I need a rope sheave for the lifting tackle of a hand-cranked glass lifter. Eight go into each machine, in two banks of four, so we use 800 a year.

The rope is 4 mm, 7 x 19 steel wire, and pulls up to 1.3 kN. It wraps about half of each sheave. Every sheave turns on one 6003 ball bearing (17 x 35 x 10 mm). In a bank, the bearings' inner rings are stacked with 2 mm shims between them, so the sheaves stand 12 mm apart and must not rub. The chassis deck lies 67 mm below the lower bank's axis, and a curved rope guard has to fit in between.

Turning is slow and by hand. The machine is used in wet yards and may stand for weeks.

Rope life asks for a large root, and the deck limits it. An 88 mm root bends the rope's centreline round 92 mm, 23 times its diameter. The rim is 100 mm, so the groove is 6 mm deep, one and a half ropes. That leaves 17 mm above the deck for the guard.

The groove has a 2.2 mm root radius, slightly over the rope's own 2 mm, and flanks that open by 12° each so the rope is not pinched.

At 12 mm pitch, an 11 mm width leaves 1 mm between neighbours. The bearing seat is 34.98 mm, a light press, and 10 mm deep. The last 1 mm narrows to 31 mm, as a shoulder for the outer ring.

The load is only twice 1.3 kN, so plain S235 will do. It is turned from bar, grooved and zinc plated. The bearing seat is bored to its 34.98 mm last, because 8 µm of zinc would close it by 0.016 mm and nearly double the press. The bearing then covers the bare steel.

CAD program (build123d, mm):

```python
"""Sheave."""

import math
from collections import namedtuple
from build123d import *

Turned = namedtuple("Turned", "start outside inside edge", defaults=[(), 0.5])
BEARING_FIT = 0.02
SHEAVE_D = 100
SHEAVE_ROOT_D = 88
SHEAVE = Turned(-5, [(SHEAVE_D, 6)], [(35 - BEARING_FIT, 5), (31, 6)], 0.3)
SHEAVE_GROOVE_Z, SHEAVE_GROOVE_R, ROPE_FLANK = 0.5, 2.2, 12


def polar(r, degrees, centre=(0, 0)):
    return centre[0] + r * math.cos(math.radians(degrees)), centre[1] + r * math.sin(math.radians(degrees))


def outline(corners, plane=Plane.XY):
    """A sketch through (x, y) corners; a third number rounds that corner."""
    points = [corner[:2] for corner in corners]
    if sum(a[0] * b[1] - b[0] * a[1] for a, b in zip(points, points[1:] + points[:1])) < 0:
        points.reverse()
    with BuildSketch(plane) as sketch:
        Polygon(*points, align=None)
        for x, y, r in (corner for corner in corners if len(corner) == 3):
            fillet(sketch.vertices().sort_by_distance((x, y, 0))[0], r)
    return sketch.sketch


def contour(piece, inside=False):
    """The (r, z) points of a turned piece's outside or bore, with a chamfer on each edge that stands out."""
    steps, sign = (piece.inside, -1) if inside else (piece.outside, 1)
    points, z = [], piece.start
    for k, (d, end) in enumerate(steps):
        floor = inside and end < piece.outside[-1][1] and k == len(steps) - 1
        before = piece.edge if k == 0 else min(piece.edge, sign * (d - steps[k - 1][0]) / 2)
        after = 0 if floor else piece.edge if k == len(steps) - 1 else min(piece.edge, sign * (d - steps[k + 1][0]) / 2)
        points += [(d / 2 - sign * before, z), (d / 2, z + before)] if before > 0.1 else [(d / 2, z)]
        points += [(d / 2, end - after), (d / 2 - sign * after, end)] if after > 0.1 else [(d / 2, end)]
        z = end
    return [point for point, last in zip(points, [(0, 0)] + points) if math.dist(point, last) > 1e-6]


def half_section(piece):
    """The sketch that a turned piece is revolved from."""
    top, bore = piece.outside[-1][1], contour(piece, inside=True)
    if not bore:
        bore = [(0, piece.start), (0, top)]
    elif bore[-1][1] < top:
        bore += [(0, bore[-1][1]), (0, top)]
    return outline(contour(piece) + bore[::-1], Plane.XZ)


def rope_groove(root_d, rim_d, z):
    """The section of a sheave's groove: a round root and flanks that open to the rim."""
    centre = (root_d / 2 + SHEAVE_GROOVE_R, z)
    rim = rim_d / 2 + 1
    ends = [polar(SHEAVE_GROOVE_R, s * (90 + ROPE_FLANK), centre) for s in (1, -1)]
    mouths = [(rim, h + s * (rim - r) * math.tan(math.radians(ROPE_FLANK))) for (r, h), s in zip(ends, (1, -1))]
    with BuildSketch(Plane.XZ) as groove:
        with BuildLine():
            ThreePointArc(ends[0], (root_d / 2, z), ends[1])
            Polyline(ends[1], mouths[1], mouths[0], ends[0])
        make_face()
    return groove.sketch


with BuildPart() as sheave:
    revolve(half_section(SHEAVE), Axis.Z)
    revolve(rope_groove(SHEAVE_ROOT_D, SHEAVE_D, SHEAVE_GROOVE_Z), Axis.Z, mode=Mode.SUBTRACT)

result = sheave.part
```
